A stainless M8 x 1.25 screw raises and lowers the cutter carriage of a robotic mower. I need the nut. It sits in the carriage, a moulding in glass-filled polypropylene, in a bore of 11.9 mm that goes right through a boss 15 mm long and 17.5 mm thick. It may go in from below only.

The screw turns at up to 200 rpm for some twelve seconds at a time, a few times a week, with little grease. The normal load is the carriage's weight, so the nut pushes it up. The motor can reach 120 N either way, and then twists the nut with 0.19 N m. It must not turn or creep out in ten summers. Yearly number: 20,000.

Brass runs well on stainless steel with little grease, and the free-cutting grade C360 turns quickly from bar, so the nut is a plain turned part.

The lasting load pushes upward. I therefore put a flange under the carriage's boss, 15 mm across and 2 mm thick, and the weight rests on metal against a shoulder, where it can't creep out. The body above it is 12 mm thick, 0.1 mm over the bore, and knurled. The knurl resists the 0.19 N m of twist and the rare downward push. That push is the weaker direction, and should be tried on moulded samples.

The body is 14 mm long in the 15 mm boss. With the flange the thread has 16 mm, nearly 13 turns, each with about 15 mm² of flank. At 120 N the pressure is 0.6 MPa, so wear will be slow. The upper end is bevelled by 0.5 mm to start it in the bore.

The part in CadQuery (millimetres):

```python
"""Lift nut. z = 0 is the flange's upper face; M8 inside, knurled outside."""

import cadquery as cq

NUT_D, NUT_L, NUT_FLANGE_D, NUT_FLANGE_T = 12, 14, 15, 2
LEAD_D = 8

result = (
    cq.Workplane("XY")
    .circle(NUT_D / 2)
    .extrude(NUT_L)
    .faces(">Z")
    .edges()
    .chamfer(0.5)
    .union(cq.Workplane("XY").circle(NUT_FLANGE_D / 2).extrude(-NUT_FLANGE_T))
    .cut(cq.Workplane("XY", origin=(0, 0, -NUT_FLANGE_T)).circle(LEAD_D / 2).extrude(NUT_FLANGE_T + NUT_L))
)
```
